Flat belts carry circuit boards by their edges, and each belt runs over five small free rollers on its rail. We need that roller, 1,500 a year.

Take the rail's face as x = 0. The belt is 3 mm wide and 1 mm thick and runs from x = 5 to 8. At the end of the line the roller's axis lies 11 mm below the boards' underside, which is the belt's top. One roller bends the belt the other way, with its top face on the rim.

The roller turns on a 4 x 13 x 5 mm ball bearing that occupies x = 2.5 to 7.5. The bearing is held by a screw from the lane side, whose head is 6.8 mm across.

The belt must not wander off, and nothing may touch a board. Parts under a board can begin at x = 9.75. Belt speed is 400 mm/s; the belt loads a roller with up to 30 N.

Belt top at the boards' underside means a rim radius of 11 - 1 = 10 mm. I turn the roller from 6061 bar, with bearing seat and belt groove in one chucking, so that the rim runs true to the bearing.

The groove is 3.2 mm wide for the 3 mm belt. Flanges on both sides are 0.8 mm high, lower than the belt's thickness, so they stay 0.2 mm under the board. On the lane side the flange is only 0.6 mm thick and the roller ends at x = 8.7, a millimetre before the first parts. On the rail side it starts at x = 2.7 and doesn't rub.

The bearing goes in from the rail side against a lip with a 10.5 mm opening, through which the screw's head passes. About 3.5 mm of metal lies between bearing and groove. I don't want a press fit to swell so small a ring and pinch the bearing, so the seat is 0.03 mm loose and takes retaining compound.

The part in CadQuery (millimetres):

```python
"""Idler, drawn about z, which is the brief's x: z = 0 is the rail's face, and z runs toward the lane."""

import cadquery as cq

GUIDE_EDGE = 4.75
EDGE = 3
LANE_PLAY = 0.5
BOARD_EDGE = GUIDE_EDGE + LANE_PLAY / 2
BELT_X = (BOARD_EDGE, BOARD_EDGE + EDGE)
IDLER_D = 20


def turned(*points):
    """A body of revolution about z from the corners (radius, z) of its half section."""
    return cq.Workplane("XZ").polyline(points).close().revolve(360, (0, 0, 0), (0, 1, 0))


BEARINGS = {624: (4, 6.9, 13, 5), 608: (8, 12.5, 22, 7), 6804: (20, 23.8, 32, 7)}  # bore, inner ring, outside, width
IDLER_SHIM = 2.5
IDLER_BORE = 10.5
IDLER_START = 2.7
IDLER_RIM = 0.8
BELT_GROOVE, FLANGE_T = (BELT_X[0] - 0.1, BELT_X[1] + 0.1), 0.6  # a flange on each side; the roller reaches 3.95 in from the edge of a board that touches its guide, where SMEMA allows 5
BOND_GAP = 0.03


def flanged_rim(r, rim, start):
    """The corners of a wheel's rim with the belt's groove, from start to its lane side."""
    near, far = BELT_GROOVE
    return [(r + rim, start), (r + rim, near), (r, near), (r, far), (r + rim, far), (r + rim, far + FLANGE_T)]


def make_idler():
    bore, floor = (BEARINGS[624][2] + BOND_GAP) / 2, IDLER_SHIM + BEARINGS[624][3]
    return turned(
        (bore + 0.3, IDLER_START),
        *flanged_rim(IDLER_D / 2, IDLER_RIM, IDLER_START),
        (IDLER_BORE / 2, BELT_GROOVE[1] + FLANGE_T),
        (IDLER_BORE / 2, floor),
        (bore, floor),
        (bore, IDLER_START + 0.3),
    )


result = make_idler()
```
